- Loose piece in a robot waist's end stop. A turning block pushes it round until it meets a fixed buffer, so the waist can turn ±242°.
- It slides in a greased ring channel: floor at z 0, gear hub at radius 57.5, outer wall at radius 83.
- Screw heads sweep over the channel at z 13 and must keep it in.
- Block: radii 58.5 to 70.5, underside at z 2.1, 52° long.
- Buffers: radii 71.5 to 82.8, 12 mm high, 36° long, one on each side of a 28° lug.
- Worst steady push: 395 N m from the waist drive.
- Yearly need: 600.

Block and buffers run on different radii, so the dog has to span both: the block pushes its inner half and its outer half meets the buffer. It is a ring sector from radius 57.7 to 82.8, with about 0.2 mm of play to hub and wall.

Its length follows from the travel. Half the lug (14°), a buffer (36°), half the block (26°) and 242° leave 42° of the circle.

I laser cut it from 12.7 mm mild steel and face it to 12 mm, so the screw heads pass 1 mm above and hold it in its channel. The push is 395 / 0.0645 = 6.1 kN on about 10 × 9.9 mm of end face, or 62 MPa, well under the steel's 235. Corners are rounded 1.5 mm, and it is tumbled and zinc plated to slide without catching.

The model, in build123d:

```python
"""J1 stop dog."""

import math
from collections import namedtuple
from build123d import *

Pad = namedtuple("Pad", "inner outer thick arc corner")
Seat = namedtuple("Seat", "name way d top floor cored lead at", defaults=(0, 0, ((0, 0),)))
Pocket = namedtuple("Pocket", "name way corners top floor")
Holes = namedtuple("Holes", "name way at d top floor kind blind sink", defaults=("drill", False, 0))


def polar(r, angle):
    return r * math.cos(math.radians(angle)), r * math.sin(math.radians(angle))


PITCH = {3: 0.5, 4: 0.7, 5: 0.8, 6: 1.0, 10: 1.5}
PAD = {1: Pad(71.5, 82.8, 12, 36, 5), 2: Pad(71, 86, 15, 23, 6.7), 3: Pad(46, 63.5, 12, 36, 6.7)}  # the buffers of joints 1 (the waist) to 3: radii, thickness, degrees, and corner radius
DOG_HALF = 21
DOG_T = 12
DOG_R = (57.7, PAD[1].outer)
DOG_CORNER = 1.5


def spot(way, at, level):
    a, b = at[:2]
    return Vector({"X": (level, a, b), "Y": (a, level, b), "Z": (a, b, level)}[way[1]])


def facing(way, at=(0, 0), level=0):
    """A place whose z points out of the work toward that side."""
    return Plane(spot(way, at, level), x_dir=spot(way, (1, 0), 0), z_dir=spot(way, (0, 0), int(way[0] + "1"))).location


def rounding(corners):
    """For each corner (a, b, radius) of a closed outline: where its arc starts, passes and ends, and its radius, negative for a right turn."""
    arcs = []
    for before, corner, after in zip([corners[-1], *corners], corners, [*corners[1:], corners[0]]):
        p, r = Vector(corner[:2]), corner[2] if len(corner) > 2 else 0
        if r < 1e-6:
            arcs.append((p, p, p, 0))
            continue
        u, v = (Vector(before[:2]) - p).normalized(), (Vector(after[:2]) - p).normalized()
        half = math.acos(u.dot(v)) / 2
        leg = r / math.tan(half)
        arcs.append((p + u * leg, p + (u + v).normalized() * (r / math.sin(half) - r), p + v * leg, math.copysign(r, v.cross(u).Z)))
    return arcs


def outline(corners):
    """A face in XY through corners, rounded where they have a radius."""
    arcs, edges = rounding(corners), []
    for (start, middle, end, r), following in zip(arcs, arcs[1:] + arcs[:1]):
        if r:
            edges.append(Edge.make_three_point_arc(start, middle, end))
        if (following[0] - end).length > 1e-6:
            edges.append(Edge.make_line(end, following[0]))
    return Face(Wire(edges))


def turned(profile):
    """A solid of revolution about z through (radius, z, corner radius)."""
    return Solid.revolve(Plane.XZ * outline(profile), 360, Axis.Z)


def grown(corners, by):
    """A convex, anticlockwise outline moved outward."""
    moved = []
    for before, corner, after in zip([corners[-1], *corners], corners, [*corners[1:], corners[0]]):
        p = Vector(corner[:2])
        u, v = (Vector(before[:2]) - p).normalized(), (Vector(after[:2]) - p).normalized()
        p -= (u + v) * (by / v.cross(u).Z)
        moved.append((p.X, p.Y, max(corner[2] + by, 0)))
    return moved


def prism(axis, corners, start, end, draft=0):
    """An outline drawn along an axis between two levels; with draft it narrows toward the end."""
    plane = {"X": Plane.YZ, "Y": Plane.XZ, "Z": Plane.XY}[axis]
    first, last = (spot("+" + axis, (0, 0), level) for level in (start, end))
    if not draft:
        return Solid.extrude(Pos(first) * (plane * outline(corners)), last - first)
    narrow = grown(corners, -abs(end - start) * math.tan(math.radians(draft)))
    return Solid.make_loft([(Pos(p) * (plane * outline(c))).outer_wire() for p, c in ((first, corners), (last, narrow))], True)


def sector(inner, outer, start, end, corner=0):
    """A piece of a ring between two angles."""
    arcs = [[polar(r, a) for a in (start, (start + end) / 2, end)] for r in (inner, outer)]
    face = Face(Wire([*[Edge.make_three_point_arc(*arc) for arc in arcs], *[Edge.make_line(arcs[0][k], arcs[1][k]) for k in (0, 2)]]))
    return face.fillet_2d(corner, face.vertices()) if corner else face


def drilled(holes):
    """The drill of a hole: its diameter, and the depth that this diameter reaches."""
    depth = abs(holes.top - holes.floor)
    if holes.kind == "tap":
        return round(holes.d - PITCH[holes.d], 1), depth + 3 * PITCH[holes.d]
    return (round(holes.d - 0.2, 1), depth + 1) if holes.kind == "ream" else (holes.d, depth + 0.5 * (holes.kind == "drill"))


def machine(cuts, frame=Location()):
    """Takes machined features off the part that is being built."""
    for cut in cuts:
        depth = abs(cut.top - cut.floor)
        if isinstance(cut, Pocket):
            add(frame * prism(cut.way[1], cut.corners, cut.floor, cut.top), mode=Mode.SUBTRACT)
            continue
        r = cut.d / 2
        lead = cut.lead if isinstance(cut, Seat) else cut.sink / 2 - r
        mouth = [(r + lead, 0), (r, -lead)] if lead > 0 else [(r, 0)]
        end = [(0, -depth)]
        if isinstance(cut, Holes) and cut.blind:
            core, deep = drilled(cut)
            end = [(core / 2, -depth), (core / 2, -deep), (0, -deep - 0.182 * core)]
        with Locations(*[frame * facing(cut.way, p, cut.top) for p in cut.at]):
            add(turned([(0, 0), *mouth, (r, -depth), *end]), mode=Mode.SUBTRACT)


def dog_blank():
    return sector(*DOG_R, -DOG_HALF, DOG_HALF, DOG_CORNER)


blank = dog_blank()
t = DOG_T
cuts = ()

with BuildPart() as piece:
    extrude(blank, t, dir=(0, 0, 1))
    machine(cuts)

result = piece.part
```
